- Job: the nose panel of an underwater drone, between camera and lamp. It encloses a foam block and holds the front edges of both side shells.
- Datum: the front face of an aluminium plate 122 wide (y = 0, forward), the centre plane (x = 0) and the panel's mid-height (z = 0).
- M3 threads in the plate at x = ±56, z = −30.5 and 21.5. Other screw heads stand on it at x = ±54, z = −13.5.
- Upright tube, 22 across, at x = 0, y = 25.
- Foam: 93 wide, 65 high, out to y = 74. From y = 10 to 59 it also has lobes 108 wide above and below the panel, on necks 53 wide at their narrowest. The panel's rims slide in under the lobes, in slots from z = ±32.5 to ±41.5.
- Lamp's flange: stands on the plate, 5 thick, 9 with its screw heads, and reaches up to z = −33. At the panel's lower edge it is 65 wide.
- Shell opening: 99 × 72, corners 12.5. The shells' tabs, 1.6 thick, come in from the sides at z = ±38.5, y = 72 to 86, as far as x = ±10.
- Knocks of 85 N on the face; sun, sea water.
- 400 a year.

A box reaching forward from the plate does both jobs. It is moulded in ASA, for the sun, with 2.5 mm walls. At the front it measures 98 × 71 with corners of 12, which leaves 0.5 to the shells all round. The face bows forward by some 10 mm from side to centre, to y = 85, so a knock presses it as an arch.

The box is open above and below where the tube, the foam's necks and the lamp's flange pass. That leaves the side walls to carry the face, so each gets three gussets down to the flange. The flange is 122 wide and 2.5 thick, takes the four screws, and is slotted round the other screw heads.

At z = ±38.5 a T-shaped block holds the tabs. They slide straight in from the sides and overlap it by 12 mm, so the shells' front edges need no screws. The mould opens fore and aft and needs no slides: its front half forms the pockets for the tabs, and its core the openings, which run back to the plate and widen that way. The core also forms the outside of the 7 mm of wall behind each block, which the front half can't reach. With the box's own taper that wall would catch the core by 0.09 mm, so there its outside tapers 0.7° the other way, and the wall thins to 2.2 mm at the opening's edge.

CAD program (build123d, mm):

```python
"""Front cover. Here y runs aft: the plate's front face lies at y = 96, and the panel's mid-height at z = 157.5."""

import math
from build123d import *

HEIGHT = 354
THRUST_Z = 172
WALL = 2.5
DRAFT = 1
PANEL_W, PANEL_H, PANEL_R, PANEL_Z = 98, 71, 12, 157.5  # the front cover's face
PANEL_BOW = [(0, 11), (25, 12.8), (40, 16), (52, 23)]  # x, y
TONGUE_Z = (119, 196)  # the shells' front tabs slide straight into the front cover and have no snap
TUNNEL_FEET = (54, 28)
WEB_Y = 96
WEB_HALF = 61
PANEL_SCREWS = [(x, z) for x in (-56, 56) for z in (127, 179)]
M3_CLEAR = 3.4


def frame_plane(y):
    """Sketches lie in (x, z) and grow forward."""
    return Plane.XZ.offset(-y)


def lean(depth, angle=DRAFT):
    return depth * math.tan(math.radians(angle))


def outline(points, plane=Plane.XY, radius=0):
    """A closed sketch through points; a point with a third number has a corner of that radius."""
    with BuildSketch(plane) as sketch:
        with BuildLine():
            Polyline([p[:2] for p in points], close=True)
        make_face()
        for p in points:
            if r := p[2] if len(p) > 2 else radius:
                fillet(sketch.vertices().sort_by_distance((*p[:2], 0))[0], r)
    return sketch.sketch


def bore(start, way, length, d):
    return Solid.make_cylinder(d / 2, length, Plane(start, z_dir=way))


def block(x, y, z):
    return Solid.make_box(x[1] - x[0], y[1] - y[0], z[1] - z[0], Plane((x[0], y[0], z[0])))


def panel_box(inset, back):
    """The front cover's body from its bowed face back to y = back."""
    bow = [(x, y + inset * (1 + x / 250)) for x, y in PANEL_BOW]
    with BuildPart() as box:
        with BuildSketch(frame_plane(back)), Locations((0, PANEL_Z)):
            grow = lean(back - 20, 0.7) - inset
            RectangleRounded(PANEL_W + 2 * grow, PANEL_H + 2 * grow, PANEL_R + grow)
        extrude(amount=back, taper=0.7)
        with BuildSketch():
            with BuildLine():
                Spline([(-x, y) for x, y in bow[:0:-1]] + bow)
                Polyline(bow[-1], (bow[-1][0], 200), (-bow[-1][0], 200), (-bow[-1][0], bow[-1][1]))
            make_face()
        extrude(amount=HEIGHT, mode=Mode.INTERSECT)
    return box.part


def panel_gap():
    """The front cover is open above and below, where the link tube passes."""
    with BuildPart() as gap:
        extrude(outline([(-31, 36, 4), (31, 36, 4), (36, WEB_Y + 1), (-36, WEB_Y + 1)], Plane.XY.offset(110)), amount=100, dir=(0, 0, 1))
    return gap.part


with BuildPart() as cover:
    add(panel_box(0, WEB_Y))
    with BuildSketch(frame_plane(WEB_Y)):
        with Locations((0, PANEL_Z)):
            RectangleRounded(2 * WEB_HALF, PANEL_H, 3)
        with Locations([(s * (TUNNEL_FEET[0] + 6), THRUST_Z - TUNNEL_FEET[1]) for s in (-1, 1)]):
            SlotOverall(19, 7, mode=Mode.SUBTRACT)
    extrude(amount=WALL)
    for s in (-1, 1):
        for z in (135, 153, 171):  # gussets
            gusset = [[(s * 48, z - h), (s * x, z - h), (s * x, z + h), (s * 48, z + h)] for x, h in ((60, 1.1), (48.5, 0.7))]
            loft([outline(gusset[0], frame_plane(WEB_Y - 1)), outline(gusset[1], frame_plane(WEB_Y - 26))], ruled=True)
    for z, way in zip(TONGUE_Z, (-1, 1)):  # a T block takes the shells' tabs
        tee = [(8, -4.5), (8, 1.4), (22, 1.4), (22, 3.2), (-22, 3.2), (-22, 1.4), (-8, 1.4), (-8, -4.5), (-6, -4.5), (-6, 1.4), (6, 1.4), (6, -4.5)]
        extrude(outline([(x, z + way * h) for x, h in tee], frame_plane(17)), amount=10, dir=(0, 1, 0), taper=-0.6)
        add(block((-22.5, 22.5), (27, 29), sorted((z - way * 4.5, z + way * 3.6))))
        # the core forms the wall's outside behind the block, so there it tapers the other way
        core = [[(-x, PANEL_Z + way * h), (x, PANEL_Z + way * h), (x, z + way * 4), (-x, z + way * 4)] for x, h in ((22.5, PANEL_H / 2), (23.2, PANEL_H / 2 - lean(8, 0.7)))]
        loft([outline(core[0], frame_plane(29)), outline(core[1], frame_plane(37))], ruled=True, mode=Mode.SUBTRACT)
    add(panel_box(WALL, WEB_Y + 1), mode=Mode.SUBTRACT)
    add(panel_gap(), mode=Mode.SUBTRACT)
    for x, z in PANEL_SCREWS:
        add(bore((x, WEB_Y, z), (0, -1, 0), WALL, M3_CLEAR), mode=Mode.SUBTRACT)

result = cover.part
```
